- Holds the objective lens of an opera glass and clamps the front bridge to the barrel; screwed in by hand.
- z = 0 is the bridge's front face, positive toward the eye.
- Bridge ring: Ø35.5 outside, Ø32 hole.
- Barrel: M30 x 0.5 female thread from z = 0.2 to 3.5, with wider space behind it.
- Lens: Ø25, edge 3.5 mm thick, front convex with 29 mm radius. Its flat back must lie at z = 4.06, which puts the front vertex at z = -2.27.
- The lens is held from behind by an M26 x 0.5 ring, 2 mm long.
- Clear opening: at least 20 mm.
- The lens should be protected when the glasses are stood on their front.
- Seen and touched in use; indoors.
- Quantity: 600 a year, two in each pair.

Lens seat and threads must share one axis, so I turn them in one chucking from C360 brass bar.

The convex lens rests on the edge of a Ø22.5 opening at z = 0, which puts its back at 4.06 mm. The bore is Ø25.05, so the glass has 0.05 mm of room. Behind it the M26 thread runs to z = 6, which takes almost the whole 2 mm ring. The cell there is Ø27.4, with 0.7 mm of wall outside the thread.

The Ø35 rim reaches forward to z = -3, so it stands 0.7 mm beyond the lens and takes the contact when the glasses are set down. Inside, it opens as a dish from Ø22.5 to Ø28.

For grip, 100 shallow flutes, 0.15 mm deep, are milled along the rim's cone. A 0.9 mm relief behind the flange lets the M30 thread run out, so the flange seats flat on the bridge.

CAD program (FreeCAD, mm):

```python
"""Bezel."""

import FreeCAD as App
import Part
from FreeCAD import Vector

EDGE = 0.3  # chamfers
PITCH, RUN_OUT, RELIEF, RELIEF_W = 0.5, 0.6, 0.7, 0.9  # fine threads and their ends
BARREL_FRONT_NUT = 3.5
OBJECTIVE_D = 25
LENS_ROOM = 0.05
BEZEL_D, BEZEL_H, BEZEL_RIM_H, BEZEL_CREST_D = 35, 3, 1.2, 29
DISH_D, CLEAR_D, LIP = 28, 22.5, 0.8
RIBS, FLUTE_D, FLUTE_DEPTH = 100, 1.5, 0.15  # the lathe knurls no cone, so the ribs are milled
BEZEL_THREAD, BEZEL_L, CELL_D = 30, 6, 27.4
CELL_THREAD = 26
CELL_SEAT_L = 2.7


def half_section(*corners):
    """The outline of a round piece, from corners (diameter, z)."""
    points = [Vector(d / 2, 0, z) for d, z in corners]
    return Part.Face(Part.makePolygon(points + points[:1]))


def bezel_blank():
    return half_section(
        (BEZEL_D, 0),
        (BEZEL_D, -BEZEL_RIM_H),
        (BEZEL_CREST_D, -BEZEL_H),
        (DISH_D, -BEZEL_H),
        (CLEAR_D, -LIP),
        (CLEAR_D, 0),
        (OBJECTIVE_D + LENS_ROOM, 0),
        (OBJECTIVE_D + LENS_ROOM, CELL_SEAT_L),
        (CELL_THREAD - PITCH, CELL_SEAT_L),
        (CELL_THREAD - PITCH, CELL_SEAT_L + RUN_OUT),
        (CELL_THREAD, CELL_SEAT_L + RUN_OUT),
        (CELL_THREAD, BEZEL_L),
        (CELL_D, BEZEL_L),
        (CELL_D, BARREL_FRONT_NUT),
        (BEZEL_THREAD - 2 * EDGE, BARREL_FRONT_NUT),
        (BEZEL_THREAD, BARREL_FRONT_NUT - EDGE),
        (BEZEL_THREAD, RELIEF_W),
        (BEZEL_THREAD - RELIEF, RELIEF_W),
        (BEZEL_THREAD - RELIEF, 0),
    ).revolve(Vector(0, 0, 0), Vector(0, 0, 1), 360)


rim, crest = Vector(BEZEL_D / 2, 0, -BEZEL_RIM_H), Vector(BEZEL_CREST_D / 2, 0, -BEZEL_H)
along = (crest - rim).normalize()
outward = along.cross(Vector(0, 1, 0))
flute = Part.makeCylinder(
    FLUTE_D / 2,
    (crest - rim).Length + 2 * EDGE,
    rim - along * EDGE + outward * (FLUTE_D / 2 - FLUTE_DEPTH),
    along,
)

result = bezel_blank()
for i in range(RIBS):
    result = result.cut(flute.rotated(Vector(0, 0, 0), Vector(0, 0, 1), i * 360 / RIBS))

Part.show(result)
```
